- One of two arms that join a float bar to a pool robot. The robot is also lifted by it.
- Datum: pivot axis, at the robot's middle; X outward, Z toward the bar, mm.
- Pivot: fixed pin, 14.8 across, between a face at X 138.5 and a head, 18 across, at X 145. The arm swings 94° each way.
- Bar: centred at Z 200, in an ASA sleeve of radius 50 at X 150, tapering 0.9° inward.
- An ASA cover closes the outer side at X 150 and belongs to the sleeve. It is 4 thick at its rim and 2.5 within; a tongue on it reaches 2 into the arm, and an opening 19.6 across, over the pivot, lets the pin in.
- Load: 200 N, possibly all on one arm and 40 outboard of it.
- Must not trap air under water.
- Sun, salt, chlorine. 40,000 a year.

The load is mostly bending: 200 N x 40 mm = 8 N m. A closed box resists that best, but a hollow arm cannot be moulded in one piece. This part is therefore an ASA channel, 11 mm deep with 2.4 mm walls, whose edge has a ridge for welding on the cover. The closed box is about 32 x 15 mm just above the eye, and sees roughly 10 MPa. The weakest section is through the eye, where floor and cover are both pierced: there it is up to 25 MPa, against a yield of about 40 MPa for ASA.

The arm widens by 3.5° a side toward the bar. Its end is hollowed to the sleeve's radius and taper over the full 11 mm, so the joint is not left to the cover alone. Three ribs stiffen the floor.

The eye is 15.2 mm across at its mouth, with a raised boss that gives the pin 5.7 mm of length. Water enters there. Two 3 mm holes close under the bar let the air out at the highest point.

The part in build123d (millimetres):

```python
"""Handle arm. A channel that the cover closes; its end sits on the sleeve (the "band" below) over its whole depth."""

from math import cos, hypot, radians, sin, tan
from build123d import *

DRAFT = 0.6
CORNER_R, ROOT_R = 1.2, 0.7  # inside corners between walls, and at the roots of ribs
DIRECTOR_H = 0.3
DIRECTOR_W = 0.5
BLEED_D = 3
ARM_L = 200
EYE_D = 14.8
ARM_IN = 139
ARM_OUT = 150
ARM_EYE_R = 15
ARM_FLARE = 3.5
ARM_WALL = 2.4
ARM_BLEEDS = [(side * 19, 148.5) for side in (1, -1)]
PIN_HEAD_X = 145
BAND_R = 50
BAND_SEAT_R = 47.3
BAND_DRAFT = 0.9  # the band's outside, and the arm's end that is welded to it
CUT = Mode.SUBTRACT


def outline(*points, r=0):
    with BuildSketch() as shape:
        Polygon(*points, align=None)
        if r:
            fillet(shape.vertices(), r)
    return shape.sketch


def rectangle(u, v, r=0):
    """Spans are (from, to), or one number for plus and minus."""
    (u0, u1), (v0, v1) = (sorted(s) if isinstance(s, tuple) else (-s, s) for s in (u, v))
    return outline((u0, v0), (u1, v0), (u1, v1), (u0, v1), r=r)


def polar(r, angle):
    return r * cos(radians(angle)), r * sin(radians(angle))


def pulled(sketch, start, end, on=Plane.XY, draft=DRAFT, mode=Mode.ADD):
    """Extrudes a sketch from start to end; the draft narrows it toward end."""
    body = extrude(sketch, abs(end - start), dir=(0, 0, 1), taper=draft, mode=Mode.PRIVATE)
    add(on.offset(start).location * (body if end > start else body.mirror(Plane.XY)), mode=mode)


def revolved(profile, on=Plane.XY, mode=Mode.ADD):
    """Revolves a sketch, or a list of (radius, height), about the plane's normal."""
    section = Plane.XZ.location * (outline(*profile) if isinstance(profile, list) else profile)
    add(on.location * revolve(section, Axis.Z, mode=Mode.PRIVATE), mode=mode)


def boss(d, start, end, at=(0, 0), on=Plane.XY, draft=DRAFT, bore=0, mode=Mode.ADD):
    """A round boss, d across at start. With a bore it is a tube, drafted inside too."""
    lean = abs(end - start) * tan(radians(draft))
    profile = [(bore / 2, start), (d / 2, start), (d / 2 - lean, end), (bore and bore / 2 + lean, end)]
    revolved(profile, Plane(on.from_local_coords(at), on.x_dir, on.z_dir), mode)


def hole(d, start, end, at=(0, 0), on=Plane.XY, draft=0):
    boss(d, start, end, at, on, draft, mode=CUT)


def blend(body, radius, **where):
    """Rounds the inside corners of body: all, or those whose middles lie at x, y, z or r (from Z), each a size or (from, to), to either side of the origin."""
    def picked(middle):
        place = {"x": abs(middle.X), "y": abs(middle.Y), "z": abs(middle.Z), "r": hypot(middle.X, middle.Y)}
        return all(span[0] < place[key] < span[1] if isinstance(span, tuple) else abs(place[key] - span) < 0.05 for key, span in where.items())

    normals = {}
    for face in body.faces():
        for edge in face.edges().filter_by(lambda e: picked(e @ 0.5)):
            normals.setdefault(edge, []).append(face.normal_at(edge @ 0.5))
    fillet([edge for edge, n in normals.items() if n[0].get_angle(n[-1]) > 30 and body.part.is_inside(edge @ 0.5 + (n[0] - n[-1]) * 0.02)], radius)


def director(edges, normal):
    """An energy director along edges that lie in a weld face."""
    ridge = outline((0, -DIRECTOR_W / 2), (DIRECTOR_H, 0), (0, DIRECTOR_W / 2))
    add([sweep(Plane(edge @ 0, normal, edge % 0).location * ridge, edge, mode=Mode.PRIVATE) for edge in edges])


def arm_outline(inset, band):
    """Round at the pivot, widening to the band."""
    y, z = polar(ARM_EYE_R - inset, -ARM_FLARE)
    top = y + (ARM_L - 35 - z) * tan(radians(ARM_FLARE))
    with BuildSketch() as shape:
        with BuildLine():
            ThreePointArc((-y, z), (0, inset - ARM_EYE_R), (y, z))
            Polyline((y, z), (top, ARM_L - 35), (-top, ARM_L - 35), (-y, z))
        make_face()
        with Locations((0, ARM_L)):
            Circle(band, mode=CUT)
    return shape.sketch


floor = ARM_IN + ARM_WALL
with BuildPart() as arm:
    pulled(arm_outline(0, BAND_SEAT_R), ARM_OUT, ARM_IN, Plane.YZ, 2)
    hole(2 * BAND_R, ARM_OUT, ARM_IN, (0, ARM_L), Plane.YZ, BAND_DRAFT)
    fillet([e for e in arm.edges().group_by(Axis.X)[0] if e.center().Z < ARM_L / 2], 2)
    pulled(arm_outline(ARM_WALL, BAND_R + 0.3 + ARM_WALL), ARM_OUT, floor, Plane.YZ, 2, CUT)
    blend(arm, CORNER_R, x=floor)
    for z in (35, 70, 105):
        half = ARM_EYE_R + z * tan(radians(ARM_FLARE)) - 1.5
        pulled(rectangle(half, (z - 0.8, z + 0.8)), floor, ARM_OUT - 3, Plane.YZ)
    boss(EYE_D + 5, floor, PIN_HEAD_X - 0.3, on=Plane.YZ)
    blend(arm, ROOT_R, z=(0, 110))
    director((Plane.YZ.offset(ARM_OUT).location * arm_outline(ARM_WALL / 2, BAND_R + 0.3 + ARM_WALL / 2)).edges(), (1, 0, 0))
    hole(EYE_D + 0.4, PIN_HEAD_X, ARM_IN, on=Plane.YZ, draft=DRAFT)
    for at in ARM_BLEEDS:  # close under the bar: the channel floods from the eye
        hole(BLEED_D, ARM_IN, floor, at, Plane.YZ)

result = arm.part
```
